A two-part clamp holds a drone's tank to a round rail. This is the outer part, which closes the clamp.

- Datum: the rail's axis at the clamp's middle; x outward, y up across the rail, z along it.
- The rail is 18 mm in diameter.
- The inner part is 36 mm high and 16 mm wide. Its split face lies at x = -0.3, with M2.5 threads at y = ±14.5, z = ±4, for screws 12 mm long with 4.5 mm heads.
- The tank hangs on the inner part, 35 mm from the rail's axis, with up to 100 N. The closed clamp must not turn or slide on the coated rail.
- It must open with a hexagon key to change the tank.
- Outdoors, with pesticide and vibration.
- 1600 a year.

The tank tries to turn the clamp with 100 N x 0.035 m = 3.5 N m. With a friction of 0.15 on an 18 mm rail, the grip needed is 3.5 / (0.15 x 0.018) = 1.3 kN, or 325 N from each of four screws. M2.5 screws give several times that.

The cap is milled from 6061-T6. Its half bore is 18 mm, and its split face stops at x = 0.3, so 0.6 mm stays open and the screws load the rail, not the faces.

The wall over the rail is 2.5 mm. The ears are 4.7 mm thick, so a 12 mm screw reaches nearly 7 mm into the inner part. A 2.6 mm fillet joins ear and arch, and ends just inside the screw heads. The cap is 36 x 16 mm like the inner part, with a rounded lobe for each screw. Holes are 2.9 mm. It is anodised against the spray.

The part in CadQuery (millimetres):

```python
"""Tank clamp cap."""

import cadquery as cq

LEG_D = 18
PINCH = 0.3  # half the gap that a split clamp closes
TANK_CLAMP_W = 16
TANK_CLAMP_R = 11.5
TANK_CLAMP_EAR = 18
TANK_CLAMP_SEAT = 5
TANK_CLAMP_SCREWS = [(y, z) for y in (-14.5, 14.5) for z in (-4, 4)]


def clamp_lobes():
    """A tank clamp seen along its screws: each has a lobe of its own."""
    ear, half = TANK_CLAMP_EAR, TANK_CLAMP_W / 2
    end = [(ear, -half), (ear, -2.6), (ear - 3.4, 0), (ear, 2.6), (ear, half)]
    lobes = (
        cq.Workplane("YZ", origin=(PINCH, 0, 0))
        .polyline(end + [(-y, -z) for y, z in end])
        .close()
        .extrude(50)
    )
    for height, r in ((half, 3.5), (2.6, 2), (0, 1.6)):
        lobes = (
            lobes.edges("|X")
            .filter(lambda e: abs(abs(e.Center().z) - height) < 0.01)
            .fillet(r)
        )
    return lobes


def tank_cap_blank():
    return (
        cq.Workplane("XY")
        .circle(TANK_CLAMP_R)
        .extrude(TANK_CLAMP_W / 2, both=True)
        .union(cq.Workplane("XY").box(2 * TANK_CLAMP_SEAT, 2 * TANK_CLAMP_EAR, TANK_CLAMP_W))
        # the corners where the barrel meets the ears
        .edges(
            cq.selectors.BoxSelector(
                (TANK_CLAMP_SEAT - 1, -TANK_CLAMP_R, -1),
                (TANK_CLAMP_SEAT + 1, TANK_CLAMP_R, 1),
            )
        )
        .fillet(2.6)
        .cut(cq.Workplane("XY").circle(LEG_D / 2).extrude(TANK_CLAMP_W, both=True))
    )


screws = cq.Workplane("YZ").pushPoints(TANK_CLAMP_SCREWS).circle(2.9 / 2).extrude(TANK_CLAMP_R)

result = tank_cap_blank().intersect(clamp_lobes()).cut(screws)
```
